The fixed foot of a robot arm, 400 a year. Heights are from the floor, radii from the vertical main axis.
- Floor: four M12 on a 224 mm square, two 8 mm dowels.
- Main drive: lowered in from above. Its 274 mm flange rests at 184 mm, on eight M8 on a 254 mm circle. Its body passes a 234 mm hole, hangs down to 10 mm, and is plugged in from below.
- Turning link: starts at 230 mm, 300 mm across. A lip seal of 288 mm outside diameter, seated 5 mm deep, closes the gap.
- Connection box: 140 × 190 mm face, 150 mm behind the axis, from 15 mm up, six M5.
- Renewable stop: foot 24 × 56 × 10 mm, standing at 218 mm, 167 mm behind the axis, two M6. It is struck sideways with 17 kN at 240 mm.
- Drive torque 660 N m, tilting moment 612 N m.
- Coolant mist, IP54.

The body is a hollow drum with a foot, a neck and an inner ledge, so at 400 a year I sand cast it in A356-T6 round one core and machine the joints and the foot. The foot is 270 mm square and 22 mm thick, with a milled flat at each floor bolt.

The drum widens from 268 to 300 mm, which brings it flush with the turning link. Its wall is about 8 mm, and 6 mm remain outside the lip seal. The ledge is 22 mm thick, so the M8 threads can be 19 mm deep. Above it the bore is wider than the drive's flange, which passes freely until its last 7 mm.

A 232 mm opening in the floor gives access to the plugs, with a recessed seat for a plate and gasket.

A horn behind the rim holds the stop in a pocket 9 mm deep. The pocket's end is to take the blow, so that the screws needn't carry it in shear. The pressure on it is safe: 17,000/(24 × 9) = 79 MPa on average, against a yield of 165.

The wall behind that end sets the horn's width, which is 90 mm. The wall is 16.9 mm thick and 9 mm high, and as a cantilever it is bent to 17,000 × 4.5/(24 × 16.9²/6) = 67 MPa. A horn of 68 mm would hold the pocket too, but would leave a wall of 5.9 mm, at 550 MPa; it would yield even if the pocket's sides took half.

The part in FreeCAD (millimetres):

```python
"""Base."""

import math
import FreeCAD as App
import Part
from FreeCAD import Vector

STOCK, DRAFT, PRINT = 2, 1.3, 18  # machining stock, draft in degrees, length of a core print
SLOPE = math.tan(math.radians(DRAFT))
LEAD = 0.5
GASKET = 1
LID_SCREW_DEPTH = 7.5  # blind, so that no hole passes a lid's gasket by
NOTCH = (6, 3, 2)  # two notches meet across a joint at its zero, and take a 3 mm gauge: length, width, depth
PITCH = {3: 0.5, 4: 0.7, 5: 0.8, 6: 1, 8: 1.25, 10: 1.5}
CLEAR = {3: 3.4, 4: 4.5, 5: 5.5, 6: 6.6, 8: 9, 12: 14}
FOOT, FOOT_T, FOOT_R, FOOT_BOLTS, FOOT_SIDE_HOLES = 270, 22, 14, 224, 80  # floor bolts M12
DRUM_LOW, DRUM_TOP, BASE_H, BASE_WALL = 134, 150, 229, 8
HATCH_D, HATCH_RECESS, HATCH_SEAT_D, HATCH_SEAT_Z = 232, 243, 260, 7
HATCH_RING = (250, 8, 4, 22.5)  # a circle of screws: pitch circle, count, m, start
LEDGE_Z, LEDGE_T, LEDGE_BORE = 184, 22, 234
RIM_PADDING = 6  # stock at the root of the rim, which is bored away
NECK_X = 150
BOX_W = 140
BOX_LOW = 15
BOX_TOP = 205
BOX_R = (9, 24)
BOX_Z, BOX_H = (BOX_LOW + BOX_TOP) / 2, BOX_TOP - BOX_LOW
BOX_SPOTS = [(s * x, y) for s in (1, -1) for x, y in ((61, -84), (61, 10), (57, 81))]
NECK_OPENING, NECK_OPENING_Z = (104, 120, 12), 100
HORN_W, HORN_LOW, HORN_Z, HORN_END, STOP_X = 90, 207, 227, 183, 167  # the width leaves 16.9 mm of wall behind each end of the stop's pocket, to take the blow
POST_FOOT = (24, 56, 6)
POST_SEAT_Z = 218
POST_PLAY = 0.2
POST_SCREWS = [(0, 20), (0, -20)]
BOLT_SEAT, BOLT_SEAT_Z = 98, 19  # a flat for the washer of each floor bolt: its distance from both middle planes, its height
DUST_SEAL_D = 288
DUST_SEAL_H = 5
CASE_D = 274
CASE_Z = 198
CASE_RING = (254, 8, 8, 22.5)
CONTOUR_CUT, TAP_RUNOUT, REAM_RUNOUT, REAM_STOCK = 10, 2.5, 1.5, 0.2


def plane(origin, x_dir, z_dir):
    x_dir, z_dir = Vector(*x_dir), Vector(*z_dir)
    return App.Placement(Vector(*origin), App.Rotation(x_dir, z_dir.cross(x_dir), z_dir, "ZXY"))


def up(z, x=0, y=0):
    return plane((x, y, z), (1, 0, 0), (0, 0, 1))


def down(z, x=0, y=0):
    return plane((x, y, z), (1, 0, 0), (0, 0, -1))


def near(y, x=0, z=0):
    """Looks along -y, and lies y in front of the middle plane."""
    return plane((x, -y, z), (1, 0, 0), (0, -1, 0))


def far(y, x=0, z=0):
    return plane((x, y, z), (-1, 0, 0), (0, 1, 0))


def rear(x, y=0, z=0):
    return plane((x, y, z), (0, 1, 0), (1, 0, 0))


def polar(radius, angle):
    return radius * math.cos(math.radians(angle)), radius * math.sin(math.radians(angle))


def ring(screws):
    pcd, count, m, start = screws
    return [polar(pcd / 2, start + 360 * k / count) for k in range(count)]


def corners(size, x=0, y=0):
    return [(x + a * size[0] / 2, y + b * size[1] / 2) for a, b in ((1, 1), (-1, 1), (-1, -1), (1, -1))]


def pair(apart, x=0, y=0):
    return [(x - apart / 2, y), (x + apart / 2, y)]


def tap_drill(m):
    return round(m - PITCH[m] + 0.001, 1)


def outline(points, inset=0):
    """A closed wire of (x, y) or (x, y, corner radius), anticlockwise; inset: how far its sides are moved inward."""
    spots = [Vector(p[0], p[1], 0) for p in points]
    bends = []
    for k, p in enumerate(spots):
        u = (p - spots[k - 1]).normalize()
        v = (spots[(k + 1) % len(spots)] - p).normalize()
        nu, nv = Vector(-u.y, u.x, 0), Vector(-v.y, v.x, 0)
        tip = p + (nu + nv) * (inset / (1 + nu.dot(nv)))
        r = points[k][2] - inset if len(points[k]) > 2 else 0
        t = r * math.tan(u.getAngle(v) / 2)
        start, end = tip - u * t, tip + v * t
        middle = tip
        if r:
            centre = start + nu * r
            middle = centre + (tip - centre).normalize() * r
        bends.append((r, start, middle, end))
    edges = []
    for k, (r, start, middle, end) in enumerate(bends):
        if r:
            edges.append(Part.Arc(start, middle, end).toShape())
        following = bends[(k + 1) % len(bends)][1]
        if end.distanceToPoint(following) > 1e-6:
            edges.append(Part.LineSegment(end, following).toShape())
    return Part.Wire(edges)


def turned(profile):
    """A profile of (radius, height) revolved about the z axis."""
    points = [Vector(r, 0, z) for r, z in profile]
    face = Part.Face(Part.makePolygon(points + points[:1]))
    return face.revolve(Vector(0, 0, 0), Vector(0, 0, 1), 360)


def drafted(points, half):
    """A side view (x, z), drawn out to both sides of the parting plane y = 0 with draft."""
    sections = [outline(points, abs(y) * SLOPE).transformed(near(y).toMatrix()) for y in (half, 0, -half)]
    return Part.makeLoft(sections, True, True)


def facing(frame, w, h, rise):
    return [Part.makeBox(w, h, rise, Vector(-w / 2, -h / 2, 0)).transformed(frame.toMatrix())]


def drilled(frame, spots, d, depth):
    return [Part.makeCylinder(d / 2, depth, Vector(x, y, -depth)).transformed(frame.toMatrix()) for x, y in spots]


def bore(frame, d, depth, fit=False):
    tools = drilled(frame, [(0, 0)], d, depth)
    if fit:
        lead = Part.makeCone(d / 2 - LEAD, d / 2 + LEAD, 2 * LEAD, Vector(0, 0, -2 * LEAD))
        tools.append(lead.transformed(frame.toMatrix()))
    return tools


def tapped(frame, spots, m, depth, through=False):
    tools = drilled(frame, spots, m, depth)
    if not through:
        tools += drilled(frame, spots, tap_drill(m), depth + TAP_RUNOUT * PITCH[m])
    return tools


def reamed(frame, spots, d, depth):
    return drilled(frame, spots, d, depth) + drilled(frame, spots, d - REAM_STOCK, depth + REAM_RUNOUT)


def pocket(frame, w, h, r, depth):
    face = Part.Face(outline([(x, y, r) for x, y in corners((w, h))]))
    return [face.extrude(Vector(0, 0, -depth)).transformed(frame.toMatrix())]


def contour(frame, w, h, r, depth, gap):
    """gap: between the cutter's two stops on the +x side"""
    c = CONTOUR_CUT
    path = Part.makeBox(w + 2 * c, h + 2 * c, depth, Vector(-w / 2 - c, -h / 2 - c, -depth))
    path = path.cut(pocket(App.Placement(), w, h, r, depth)[0])
    path = path.cut(Part.makeBox(2 * c + 2, gap, depth, Vector(w / 2 - 1, -gap / 2, -depth)))
    stops = [(w / 2 + c, gap / 2), (w / 2 + c, -gap / 2)]
    return [path.transformed(frame.toMatrix())] + drilled(frame, stops, 2 * c, depth)


def drum_r(z):
    return DRUM_LOW + (DRUM_TOP - DRUM_LOW) * (z - FOOT_T) / (BASE_H - FOOT_T)


def base_skin():
    edge = FOOT / 2 + STOCK + FOOT / 2 * SLOPE
    neck_crown = BOX_W / 2 * SLOPE
    foot = drafted([(-edge, -5), (edge, -5), (edge, FOOT_T + 2), (-edge, FOOT_T + 2)], FOOT / 2 + STOCK)
    drum = turned([(0, 10), (DRUM_LOW - 0.5, 10), (DRUM_LOW, FOOT_T), (drum_r(BASE_H + 5), BASE_H + 5), (0, BASE_H + 5)])
    # neck for the rear box
    w, h = BOX_W / 2, BOX_H / 2
    section = outline([(0, -h - neck_crown), (w, -h, BOX_R[0]), (w, h, BOX_R[1]), (0, h + neck_crown), (-w, h, BOX_R[1]), (-w, -h, BOX_R[0])])
    neck = Part.Face(section).extrude(Vector(0, 0, NECK_X + STOCK - 100)).transformed(rear(100, 0, BOX_Z).toMatrix())
    horn = drafted([(135, BOX_TOP - 3), (NECK_X + 2, BOX_TOP - 3), (NECK_X + 4, HORN_LOW), (HORN_END, HORN_LOW, 3), (HORN_END, HORN_Z + 3, 3), (135, HORN_Z + 3)], HORN_W / 2)
    return foot.fuse(drum).fuse(neck).fuse(horn).removeSplitter()


def base_room():
    low, ledge, seat, top = HATCH_D / 2, LEDGE_BORE / 2, CASE_D / 2 - RIM_PADDING, BASE_H + 6
    under = LEDGE_Z - LEDGE_T
    room = turned([(0, -PRINT - 8), (low, -PRINT - 4), (low, FOOT_T - 4), (DRUM_LOW - BASE_WALL, FOOT_T + 4), (drum_r(under - 16) - BASE_WALL, under - 16), (ledge, under),
                   (ledge, LEDGE_Z + STOCK), (seat, LEDGE_Z + STOCK), (DUST_SEAL_D / 2, top + PRINT), (0, top + PRINT + 4)])  # the rim thickens toward the ledge, which feeds it
    w, h, r = NECK_OPENING
    opening = drafted([(x, z, r) for x, z in corners((80, h), NECK_X + PRINT - 34, NECK_OPENING_Z)], w / 2)
    opening = opening.makeFillet(8, [e for e in opening.Edges if abs(abs(e.CenterOfMass.y) - w / 2) < 0.01])
    return [room, opening]


BASE_CUTS = [
    facing(down(0), FOOT + 16, FOOT + 16, 6),  # foot
    contour(down(0), FOOT, FOOT, FOOT_R, FOOT_T + 2.5, BOX_W + 30),  # edge of the foot
    bore(down(0), HATCH_SEAT_D, HATCH_SEAT_Z),  # seat of the bottom plate
    bore(down(HATCH_SEAT_Z), HATCH_RECESS, GASKET),  # recess for the gasket
    drilled(down(0), corners((FOOT_BOLTS, FOOT_BOLTS)), CLEAR[12], FOOT_T + 2),  # floor bolts
    reamed(down(0), [(FOOT_BOLTS / 2 + 10, 85), (-FOOT_BOLTS / 2 - 10, 85)], 8, 12),  # floor dowels
    tapped(down(HATCH_SEAT_Z), ring(HATCH_RING), HATCH_RING[2], LID_SCREW_DEPTH),  # bottom plate screws
    facing(up(BASE_H), 2 * DRUM_TOP + 6, 2 * DRUM_TOP + 6, 6),  # rim
    bore(up(BASE_H), DUST_SEAL_D, DUST_SEAL_H),  # seat of the dust seal
    bore(up(BASE_H - DUST_SEAL_H), CASE_D + 5, BASE_H - DUST_SEAL_H - CASE_Z),  # way for the gear case
    bore(up(CASE_Z), CASE_D + 2, CASE_Z - LEDGE_Z - 7),  # room over the gear case
    bore(up(LEDGE_Z + 7), CASE_D, 7, True),  # seat of the gear case
    tapped(up(LEDGE_Z), ring(CASE_RING), CASE_RING[2], 19),  # gear case screws
    pocket(up(BASE_H, 0, -DRUM_TOP), NOTCH[1], NOTCH[0], NOTCH[1] / 2, NOTCH[2]),  # zero notch
    pocket(up(HORN_Z + 3, STOP_X + 5), 40, HORN_W + 22, 10, 3),  # top of the horn
    pocket(up(HORN_Z, STOP_X), POST_FOOT[0] + POST_PLAY, POST_FOOT[1] + POST_PLAY, POST_FOOT[2], HORN_Z - POST_SEAT_Z),  # seat of the stop pin
    tapped(up(POST_SEAT_Z, STOP_X), POST_SCREWS, 6, POST_SEAT_Z - HORN_LOW, True),  # stop pin screws
    pocket(rear(NECK_X + 5, 0, BOX_Z - 8), BOX_W + 30, BOX_H + 19, 10, 5),  # face of the neck
    tapped(rear(NECK_X, 0, BOX_Z), BOX_SPOTS, 5, 11),  # rear box screws
    *[pocket(side(FOOT / 2 + 1, way * (BOLT_SEAT + 23), BOLT_SEAT_Z + 7), 56, 14, 6, FOOT / 2 + 1 - BOLT_SEAT) for side in (near, far) for way in (1, -1)],  # seats of the floor bolts
    tapped(near(FOOT / 2, 0, FOOT_T / 2 + 2), pair(FOOT_SIDE_HOLES), 8, 10),  # side holes
    tapped(far(FOOT / 2, 0, FOOT_T / 2 + 2), pair(FOOT_SIDE_HOLES), 8, 10),  # side holes
]

base = base_skin()
for tool in base_room():
    base = base.cut(tool)
for tools in BASE_CUTS:
    for tool in tools:
        base = base.cut(tool)

result = base.removeSplitter()
Part.show(result)
```
